We need the upright that holds a shaft's top bush in line with its lower guide. It stands on a drive plate and carries a top plate 201 higher. Datum: shaft axis and drive plate. At both ends: M4 screws 44 behind the shaft, ±29 to the side, and 3 mm dowels at ±21.5. Between heights 40 and 186 a carriage's tail, 22 wide, reaches 44 back; an 8 mm lead screw stands 33 back. Two sensors seat 45.3 back, M3 at 16.5 and 24.5 to one side, heights 52 and 175. The column's cover rests 49.8 back, M3 at ±14, heights 71 and 161. A surrounding collar leaves 50.2 to the rear and ±39.2, with inside corners of 10. A shove on the arm puts 155 N on the bush, 204.5 up, in any direction. 200 a year.

Alignment decides the process. Both ends are milled and drilled for dowels in one set-up, from aluminium bar; a bent upright would need shimming.

Sensor seat and cover leave a 4.5 mm web. The frame is 11 deep and 72 wide, so I keep 5 mm ribs at the sides and 14 mm blocks at the ends, and pocket the rest. The carriage's tail then runs 1.3 off the web. The rear edges have 6 mm chamfers; square ones would hit the collar's round corners.

The weak direction is front to back. At the pocket's foot 155 N makes 29.5 N m, and with I = 2,290 mm⁴ that is about 100 MPa, well under yield. The top springs some 2.3 mm and comes back.

The foot is the point to test. Two M4 in one row, 5.2 from the edge, see about 3 kN each, so their threads are 10 deep.

The model, in CadQuery:

```python
"""Column frame. Both ends are milled in one set-up and dowelled, which puts the top bush in line with the shaft's lower guide. Its origin is at the foot of the web's outer face."""

import cadquery as cq

PITCH = {2: 0.4, 2.5: 0.45, 3: 0.5, 4: 0.7, 6: 1, 8: 1.25, 12: 1.5}
SKIN_T = 1.2
FRAME_T = 2
PRESS = 0.02
DOWEL_SEAT = 4.5
PLATE_Z, PLATE_T = 126, 8
PLATE_TOP_Z = PLATE_Z + PLATE_T
FORK_SCREW_OFF = 6
FORK_SCREW_PITCH = 8
SHAFT_Y = 80
COLUMN_X = 251
COLUMN_L = 76
COLUMN_SCREW_Y = 14
COLUMN_SCREW_Z = (205, 295)
LIFT_LOW = -15
LIFT_HIGH = 110
CARRIAGE_Z = 191
VANE_Y = 20.5
VANE_H = -LIFT_LOW
TOP_PLATE_Z = 335
FRAME_X, FRAME_H = COLUMN_X + COLUMN_L / 2 - SKIN_T - FRAME_T, TOP_PLATE_Z - PLATE_TOP_Z  # the web's outer face
FRAME_W, FRAME_DEEP, FRAME_WEB, FRAME_RIB, FRAME_END, FRAME_POCKET_R, FRAME_CHAMFER = 72, 11, 4.5, 5, 14, 6.5, 6
FRAME_SCREW_X = 280
FRAME_SCREW_Y = 29
FRAME_THREAD = 10
FRAME_PIN_Y = 21.5
FRAME_PIN_D = 3
LIFT_FORK_Z = (CARRIAGE_Z + 1, CARRIAGE_Z + VANE_H - 1 + LIFT_HIGH)
PX = (1, 0, 0)
PZ = (0, 0, 1)
MZ = (0, 0, -1)

FRAME_SCREWS, FRAME_PINS = [[(FRAME_SCREW_X, SHAFT_Y + s * y) for s in (-1, 1)] for y in (FRAME_SCREW_Y, FRAME_PIN_Y)]


def tapped(body, points, d, depth):
    """A blind thread, drilled three pitches deeper."""
    body = body.pushPoints(points).hole(d, depth)
    return body.pushPoints(points).hole(d - PITCH[d], depth + 3 * PITCH[d])


frame = (
    cq.Workplane("XY")
    .box(FRAME_DEEP, FRAME_W, FRAME_H, centered=(False, True, False))
    .translate((-FRAME_DEEP, 0, 0))
    .edges("|Z and >X")
    .chamfer(FRAME_CHAMFER)  # clear of the collar's round corners
)

pocket = (
    cq.Workplane("YZ", origin=(-FRAME_WEB, 0, FRAME_H / 2))
    .rect(FRAME_W - 2 * FRAME_RIB, FRAME_H - 2 * FRAME_END)
    .extrude(-FRAME_DEEP)
    .edges("|X")
    .fillet(FRAME_POCKET_R)
)
frame = frame.cut(pocket)

screws, pins = [[(x - FRAME_X, y - SHAFT_Y) for x, y in points] for points in (FRAME_SCREWS, FRAME_PINS)]
for z, way in ((0, MZ), (FRAME_H, PZ)):
    frame = frame.copyWorkplane(cq.Workplane(cq.Plane((0, 0, z), PX, way)))
    frame = tapped(frame, screws, 4, FRAME_THREAD)
    frame = frame.pushPoints(pins).hole(FRAME_PIN_D - PRESS, DOWEL_SEAT)

column_screws = [(s * COLUMN_SCREW_Y, z - PLATE_TOP_Z) for z in COLUMN_SCREW_Z for s in (-1, 1)]
fork_screws = [
    (VANE_Y + s * FORK_SCREW_PITCH / 2, z - FORK_SCREW_OFF - PLATE_TOP_Z) for z in LIFT_FORK_Z for s in (-1, 1)
]
frame = (
    frame.copyWorkplane(cq.Workplane("YZ"))
    .pushPoints(column_screws + fork_screws)
    .hole(3, FRAME_WEB)  # M3
)

result = frame
```
